An operator steers hanging glass by two grips on a control head. This is the left one. From the head's rear end on its centre line, with y to the rear and z up, the side wing ends at x = -168 and has a pocket there at y = -128: 24.6 mm wide, 30 mm deep, from z = -23 to -10.6. Two 3.5 mm tapping screws come up into it at x = -145 and -160. In front, a fixed 10 mm steel dowel lies along x at y = -225, z = -15 and ends at x = -92. It passes through a slot in a finger paddle, which swings on its own shaft at y = -211 and reaches out to x = -75. The wing's front edge lies at about y = -152 to -169. A gloved hand pushes or pulls with 200 N. 20 are needed a year.

A grip held at one end would load the thin wing like a lever. I make it a bow that starts in the wing's pocket and ends on the dowel, so both ends carry the hand's force and none of it reaches the paddle.

The bow is a round bar 31 mm thick, comfortable in a glove. Its centre line swings out to about x = -197 and forward to about y = -226, which leaves roughly 40 mm for the fingers in front of the wing. Such a curve would need a split mould. Printed in PA12 powder it needs none, and it can be solid.

The rear end is a flat tang, 30 × 24 × 12 mm, with 0.3 mm of play at its sides, so it can't turn. Two 2.8 mm pilot holes take the screws.

The front end stops at x = -76, 1 mm from the paddle. A 10.2 mm hole, 16 mm deep, slides over the dowel.

The part in FreeCAD (millimetres):

```python
"""Left grip."""

import FreeCAD as App
import Part
from FreeCAD import Vector

HEAD_PARTING = -15
GRIP_D, GRIP_TANG_L, GRIP_TANG_W, GRIP_TANG_Z = 31, 30, 24, (-23, -11)
GRIP_PATH = [(168.4, -128, -15), (194, -148, -20), (184, -194, -33), (152, -222, -35), (110, -226, -22), (76, -225, -15)]
GRIP_PIN_AT, GRIP_PIN_X, GRIP_PIN_D, GRIP_PIN_L = -GRIP_PATH[-1][1], 22, 10, 70
GRIP_SCREWS = [(side * x, GRIP_PATH[0][1]) for side in (-1, 1) for x in (145, 160)]
UP = Vector(0, 0, 1)


def spline(points, start, end):
    """A smooth cubic through the points, with the given end derivatives and chord lengths as knots."""
    knots = [0.0]
    for a, b in zip(points, points[1:]):
        knots.append(knots[-1] + a.distanceToPoint(b))
    poles = [
        points[0],
        points[0] + start * ((knots[1] - knots[0]) / 3),
        *points[1:-1],
        points[-1] - end * ((knots[-1] - knots[-2]) / 3),
        points[-1],
    ]
    mults = [4] + [1] * (len(points) - 2) + [4]
    curve = Part.BSplineCurve()
    curve.buildFromPolesMultsKnots(poles, mults, knots, False, 3)
    # Shift the inner poles until the curve passes through every point
    for _ in range(100):
        misses = [p - curve.value(k) for p, k in zip(points[1:-1], knots[1:-1])]
        for i, miss in enumerate(misses, 3):
            curve.setPole(i, curve.getPole(i) + miss)
    return curve.toShape()


def sweep_round(path, start, way, d):
    profile = Part.Wire([Part.Circle(start, way, d / 2).toShape()])
    return Part.Wire([path]).makePipeShell([profile], True, False)


def grip_tang(side):
    """The flat end by which a grip is screwed into its wing, seen from above."""
    x, y, _ = GRIP_PATH[0]
    z0, z1 = GRIP_TANG_Z
    corner = Vector(min(side * (x - GRIP_TANG_L), side * x), y - GRIP_TANG_W / 2, z0)
    return Part.makeBox(GRIP_TANG_L, GRIP_TANG_W, z1 - z0, corner)


def grip_pin_hole(side):
    """The head's fixed dowel carries each grip's front end, clear of the paddles and their shaft"""
    mouth = Vector(side * (GRIP_PIN_X - 0.3), -GRIP_PIN_AT, HEAD_PARTING)
    return Part.makeCylinder((GRIP_PIN_D + 0.2) / 2, GRIP_PIN_L + 0.6, mouth, Vector(side, 0, 0))


def make_head_grip(side):
    points = [Vector(side * x, y, z) for x, y, z in GRIP_PATH]
    outward = Vector(side, 0, 0)
    inward = Vector(-side, 0, 0)
    grip = sweep_round(spline(points, outward, inward), points[0], outward, GRIP_D)
    grip = grip.fuse(grip_tang(side)).removeSplitter()
    grip = grip.cut(grip_pin_hole(side))
    for x, y in GRIP_SCREWS:
        if x * side > 0:
            grip = grip.cut(Part.makeCylinder(2.8 / 2, GRIP_D, Vector(x, y, HEAD_PARTING - GRIP_D / 2), UP))
    return grip.removeSplitter()


result = make_head_grip(-1)
Part.show(result)
```
